In a water-driven soft finger, one face can't stretch; this piece closes the other face, and its lengthening makes the finger curl. Datum: the finger's root end, and the ribbon's underside.

- The ribbon is 10 mm wide and 2 high, with an open channel 6.5 mm wide and 0.5 deep between flat rims. A tip piece, flush with the rims, fills the channel from 147 and ends the finger at 152.
- The face that can't stretch has its middle at height 0.15.
- Required: at least 7.6 N mm about that face at 75 kPa, and safe at 130 kPa.
- A net 0.25 mm thick, shaped to suit, can be moulded in. It stops growth across the finger but not along it.
- A clip lies over it from 5.5 to 25.5 mm. It presses on the root as far as 11 mm, and over the channel its roof is at height 3.05, which is 1.05 mm above the rims.
- It must be soft and clear, for sea water. Sixty a year.

A flat skin won't do. The channel's water alone has a first moment of 5.2 mm³ about the stiff face, or 0.4 N mm at 75 kPa. The membrane is therefore moulded as an arch, 6.5 mm wide and 5 mm high inside. That raises the moment to 118.8 mm³, so 75 kPa gives 8.9 N mm and 130 kPa gives 15.4.

It is clear Shore 20 A silicone with a 0.75 mm wall, soft enough to lengthen, pressed through the net so that the net lines its inner face. Without the net the arch would swell sideways.

The arch runs from 26 to 149, just past the clip, at one height. Its round ends have 3 mm walls, and the channel leads the water in under the first. The foot is rounded R0.75 outside and the hollow's lip R0.5. A flat flange, 0.75 mm thick, covers rims, root and tip for the bond and passes under the clip.

CAD program (CadQuery, mm):

```python
"""Finger membrane. It laps the ribbon's rims, its root and the whole tip. The channel leads the water into the arch, under its thick end."""

import math

import cadquery as cq

FINGER_L, FINGER_W = 152, 10
RIBBON_T = 2  # Shore 40 A: the ribbon helps the membrane's arch, the main spring that opens the finger
MEMBRANE_T = 0.75  # Shore 20 A, with the hoop mesh in it
ARCH_H, ARCH_FROM, ARCH_TO, ARCH_FOOT_R = 5, 26, 149, 0.75
ARCH_END, ARCH_LIP_R = 3, 0.5  # the wall of its round ends, and the edge of its hollow
MESH_T, MESH_MARGIN = 0.25, 0.4
CHANNEL_W = 6.5
ARCH_R = CHANNEL_W / 2
ARCH_Z = RIBBON_T + ARCH_H - ARCH_R


def arch(radius, start, end):
    """A ridge that stands on the level of the ribbon's rims, round on top and at both ends."""
    d = radius * math.sqrt(0.5)
    ridge = (
        cq.Workplane("XY", origin=(0, 0, ARCH_Z))
        .moveTo(start, 0)
        .threePointArc((start + radius - d, d), (start + radius, radius))
        .lineTo(end - radius, radius)
        .threePointArc((end - radius + d, d), (end, 0))
        .close()
        .revolve(180, (0, 0, 0), (1, 0, 0))
    )
    legs = (
        cq.Workplane("XY", origin=((start + end) / 2, 0, RIBBON_T))
        .slot2D(end - start, 2 * radius)
        .extrude(ARCH_Z - RIBBON_T)
    )
    return ridge.union(legs)


def arched_skin(margin, wall, end_wall, foot_r):
    """A flange on the ribbon's rims, with the arch over it, its hollow filled."""
    start, end = ARCH_FROM + ARCH_END, ARCH_TO - ARCH_END
    skin = (
        cq.Workplane("XY", origin=(margin, 0, RIBBON_T))
        .box(FINGER_L - 2 * margin, FINGER_W - 2 * margin, wall, centered=(False, True, False))
        .union(arch(ARCH_R + wall, start - end_wall, end + end_wall))
    )
    foot = skin.faces("|Z").faces(">Z").val().innerWires()[0]
    return skin.newObject(foot.Edges()).fillet(foot_r)


def make_hoop_mesh():
    """It lines the whole membrane, which is pressed through it. Its threads are anchored in the bond on the rims, and end short of the edge, so that no water creeps out along them."""
    return arched_skin(MESH_MARGIN, MESH_T, MESH_T, ARCH_LIP_R - MESH_T)


skin, mesh = arched_skin(0, MEMBRANE_T, ARCH_END, ARCH_FOOT_R), make_hoop_mesh()
result = skin.cut(mesh)
```
